- Keeps a 32.5 kg battery from sliding sideways on its steel tray when the vehicle turns or leans.
- The battery is 395 mm long and 108 wide, and stands with its rear end against a wall (datum). One of these parts goes on each side of it.
- On the inner side the part touches the battery. On the outer side it stands 8 mm off, and two self-adhesive foam pads, 100 long, 20 high and 12 thick, are squeezed in between.
- The tray's flat floor ends 16.8 mm beyond the battery's outer side, where its edge bends up.
- The battery is lifted in over the part by hand.
- Load: about 320 N sideways, the battery's own weight.
- Damp; some acid mist.
- 480 a year.

All this needs is a low fence. I saw 20 x 5 mm flat bar to 260 mm and stand it on edge on the tray, from 22 to 282 mm ahead of the wall.

The 20 mm height matches the foam pads and is little to lift a battery over. The length takes two 100 mm pads with 60 mm between them. On the outer side, 8 mm of gap and 5 of bar use 13 of the 16.8 mm of flat floor, so the bar stands clear of the tray's bend.

It is welded along the side away from the battery, which leaves the face toward the battery free of weld beads. Even with the whole 320 N at its top edge, the bar's root sees only about 6 MPa. The weld, being on one side, sees more: about 34 MPa in a 3 mm fillet along the whole length, which is still little for steel. Holes or folded ends would add work and hold nothing more. It is powder-coated with the tray.

The part in build123d (millimetres):

```python
"""Battery rail. Welded along the side away from the battery. x runs toward the wall, whose face is at x = 902; z = 0 is the tray's floor."""

from build123d import *

RAIL = (620, 880, 5, 20)


def outline(*points):
    """A closed sketch through the points; a third number rounds that corner."""
    area = sum(a[0] * b[1] - a[1] * b[0] for a, b in zip(points, points[1:] + points[:1]))
    with BuildSketch() as sketch:
        Polygon(*[p[:2] for p in (points if area > 0 else points[::-1])], align=None)
        for x, y, radius in (p for p in points if len(p) > 2):
            fillet(sketch.vertices().sort_by_distance((x, y, 0))[0], radius)
    return sketch.sketch


def block(x0, x1, y0, y1, z0, z1, radius=0, mode=Mode.ADD):
    """A box between bounds, with its upright edges rounded."""
    extrude(Pos(0, 0, z0) * outline(*[(x, y, radius)[:2 + bool(radius)] for x, y in ((x0, y0), (x1, y0), (x1, y1), (x0, y1))]), z1 - z0, mode=mode)


with BuildPart() as part:
    block(*RAIL[:2], -RAIL[2] / 2, RAIL[2] / 2, 0, RAIL[3])

result = part.part
```
